Front and sides of a robot vacuum's upper body need a cover, 4,000 a year, that comes off for service but shows no screws. With x rearward from the drive axle, y from the centre and z from the floor, it meets the base at z 287 (front x -219, half width 209) and the head at z 509 (front x -126, half width 194), and the rear panel's edge, from x 91 at the bottom to x 128 at the top, hides a groove 6 deep and 1.4 wide at its root. A round dust door, 240 across, faces forward and 20 degrees up about x -173, z 412; its seat is 18 behind that point, its neck is 175 across with three 16 mm bayonet lugs, 5 high, that turn 25 degrees, frame nuts for M4 lie behind the seat at ±111 across and ±16 along it, and light bands fill the upper edge above z 502 from y ±82 back to x 88.

Only the door can hide screws, so the hood is fixed there: four M4 screws go through the door's seat into the frame. The rear edges need none. They end in tongues, 6 long and 1.2 thick at the tip, that slip into the rear panel's grooves as the hood is pushed on from the front.

It is moulded in ABS with a 3 mm wall. The mould opens along the door's axis, so the 18 mm recess, the 176 mm opening and its three lug notches form without slides. The sides widen rearward by 1.5 degrees, which gives them draft.

The notches are 18 wide for 16 mm lugs. A small peg behind the seat ends the door's turn, so the user feels when it is locked.

Gaps of 0.8 mm to base and head allow for shrinkage and bent frame parts. The upper edge is cut down to z 502 at each side, where the light bands take over.

The part in build123d (millimetres):

```python
"""Hood."""

from functools import cache
from math import cos, radians, sin, sqrt, tan
from build123d import *

WALL = 3
WAIST_Z = 287
BAND_Z = 502
BROW_Z = 509
HOOD = ((WAIST_Z, -219, 700, 85, 209), (400, -186, 700, 88, 204), (BROW_Z, -125, 700, 92, 193))
SIDE_TAPER, SEAM_GAP = 1.5, 0.8
LAP = 6
TONGUE = (1.95, 1.4)
BAND_END_X = 88
BAND_END_Y = 82
DOOR_AT = (-173.5, 0, 412)
DOOR_TILT = 20
DOOR_R = 120
DOOR_SEAT = 18
DOOR_HOLE_R = 88
LUG_W, LUG_OUT, LUG_TURN = 16, 5, 25  # the door's bayonet
PIVOT = (111, 0, 164)
LEAN = 9.5
SEAM_AHEAD = 31
HOOD_SCREWS = [(s * 111, v) for s in (-1, 1) for v in (-16, 16)]
HANDLE = Plane(PIVOT, (1, 0, 0), (0, 0, 1)).rotated((0, LEAN, 0))
SEAM = Plane(HANDLE.from_local_coords((-SEAM_AHEAD, 0, 0)), (0, 1, 0), HANDLE.x_dir)
DOOR = Plane(DOOR_AT, (0, -1, 0), (-cos(radians(DOOR_TILT)), 0, sin(radians(DOOR_TILT))))
SIDES = (-1, 1)
CUT = Mode.SUBTRACT


def level(z):
    return Plane.XY.offset(z)


def side(y):
    """Sketches in (x, z); the normal points to the left."""
    return Plane.XZ.offset(-y)


def polar(r, angle, about=(0, 0)):
    return (about[0] + r * cos(radians(angle)), about[1] + r * sin(radians(angle)))


def both(points):
    """The points and their mirror images, in order round an outline."""
    return [*points, *((x, -y, *r) for x, y, *r in reversed(points) if y)]


def outline(plane, points, radius=0):
    """A polygon with round corners; a third number at a corner is that corner's own radius."""
    if sum(a[0] * b[1] - a[1] * b[0] for a, b in zip(points, [*points[1:], points[0]])) < 0:
        points = points[::-1]
    spots, corners = [Vector(*p[:2]) for p in points], []
    for k, (spot, point) in enumerate(zip(spots, points)):
        r = point[2] if len(point) > 2 else radius
        back, on = (spots[k - 1] - spot).normalized(), (spots[(k + 1) % len(spots)] - spot).normalized()
        half = abs(radians(back.get_angle(on))) / 2
        corners.append([spot + back * r / tan(half), spot + (back + on).normalized() * (r / sin(half) - r), spot + on * r / tan(half)] if r else [spot])
    with BuildSketch(plane) as sketch:
        with BuildLine():
            for k, corner in enumerate(corners):
                Line(corners[k - 1][-1], corner[0])
                if len(corner) > 1:
                    ThreePointArc(*corner)
        make_face()
    return sketch.sketch


def oblong(plane, u0, u1, v0, v1, radius=0):
    return outline(plane, [(u0, v0), (u1, v0), (u1, v1), (u0, v1)], radius)


def discs(plane, spots, d, bore=0):
    with BuildSketch(plane) as sketch:
        with Locations(*spots):
            Circle(d / 2)
            if bore:
                Circle(bore / 2, mode=CUT)
    return sketch.sketch


def disc(plane, d, bore=0):
    return discs(plane, [(0, 0)], d, bore)


def holes(plane, spots, d, depth):
    extrude(discs(plane, spots, d), depth, mode=CUT)


def bosses(plane, spots, d, height, taper=1, mode=Mode.ADD):
    """Round bosses that narrow from the plane by their draft."""
    end = d / 2 - abs(height) * tan(radians(taper))
    with Locations(*(plane * Pos(*spot) * Rot(0 if height > 0 else 180, 0, 0) for spot in spots)):
        Cone(d / 2, end, abs(height), align=(Align.CENTER, Align.CENTER, Align.MIN), mode=mode)


def plan(row, end, inset, taper):
    """A cover's outline at one height: crowned face, two corners, and sides that run on to x = end."""
    z, tip, crown, corner, half = row
    way, out, along = (1 if tip > 0 else -1), Vector(polar(1, 90 - taper)), Vector(polar(1, -taper))
    middle, start = Vector(abs(tip) - crown, 0), Vector(0, half) - out * corner
    gap = (start - middle).dot(out)
    centre = middle + out * gap + along * sqrt((crown - corner) ** 2 - gap ** 2)
    ray, r = (centre - middle).normalized(), corner - inset
    flank = centre + out * r
    points = [flank + along * ((way * end - flank.X) / along.X), flank, centre + (out + ray).normalized() * r, centre + ray * r]
    p = both([(way * v.X, v.Y) for v in points] + [(tip - way * inset, 0)])[::-way]
    with BuildSketch(level(z)) as sketch:
        with BuildLine():
            for k in (1, 3, 5):
                ThreePointArc(*p[k:k + 3])
            Polyline(p[7], p[8], p[0], p[1])
        make_face()
    return sketch.sketch


@cache
def body(rows, end, inset=0, taper=SIDE_TAPER, ruled=False):
    with BuildPart() as part:
        loft([plan(row, end, inset, taper) for row in rows], ruled=ruled)
    return part.part


def beyond(plane, reach=900):
    """Cuts away all that lies on the side to which the plane's normal points."""
    extrude(oblong(plane, -reach, reach, -reach, reach), reach, mode=CUT)


def lug_outline(plane, r, width, out, turn):
    with BuildSketch(plane) as sketch:
        with PolarLocations(r + out / 2 - 1, 3, 90 + turn):
            Rectangle(out + 2, width)
    return sketch.sketch


def lugs(plane, r, height, width=LUG_W, out=LUG_OUT, turn=0, mode=Mode.ADD):
    """Three bayonet lugs on a circle, or the notches that pass them."""
    extrude(lug_outline(plane, r, width, out, turn), height, taper=1, mode=mode)


@cache
def hood_body(inset=0):
    with BuildPart() as part:
        add(body(HOOD, 160, inset * 1.05))
        bosses(DOOR.offset(-DOOR_SEAT - inset), [(0, 0)], 2 * (DOOR_R + 1 + inset), 60, -1.5, CUT)
    return part.part


def seam_gaps():
    """Hood and rear panel stand clear of the base cover and of the head."""
    beyond(-level(WAIST_Z + SEAM_GAP))
    beyond(level(BROW_Z - SEAM_GAP))


def band_notch(s, mode=CUT, play=0):
    extrude(outline(side(s * (BAND_END_Y + play)), [(-150, BAND_Z), (BAND_END_X - play, BAND_Z), (BAND_END_X + 1 - play, BROW_Z + 1), (-150, BROW_Z + 1)]), -s * 140, mode=mode)


@cache
def seam_slab(insets, depth, start=0):
    """A slice of the hood's shape ahead of the root of the rear panel's groove, with one inset at its rear face and another at its front."""
    with BuildPart() as part:
        loft([section(body(HOOD, 160, inset), SEAM.offset(-WALL - start - ahead), mode=Mode.PRIVATE) for inset, ahead in zip(insets, (0, depth))])
    return part.part


seat = DOOR.offset(-DOOR_SEAT)
with BuildPart() as part:
    add(hood_body())
    beyond(SEAM.offset(-WALL - SEAM_GAP - LAP))
    add(seam_slab(TONGUE, LAP, SEAM_GAP))
    add(hood_body(WALL), mode=CUT)
    seam_gaps()
    for s in SIDES:
        band_notch(s)
    extrude(disc(seat, 2 * DOOR_HOLE_R), -WALL, mode=CUT)
    lugs(seat, DOOR_HOLE_R, -WALL, LUG_W + 2, LUG_OUT + 0.5, LUG_TURN, CUT)
    holes(seat, HOOD_SCREWS, 5, -WALL)
    bosses(seat.offset(-WALL), [(LUG_W / 2 + 2.1, DOOR_HOLE_R + 3)], 4, -2.5)  # ends the door's turn

result = part.part
```
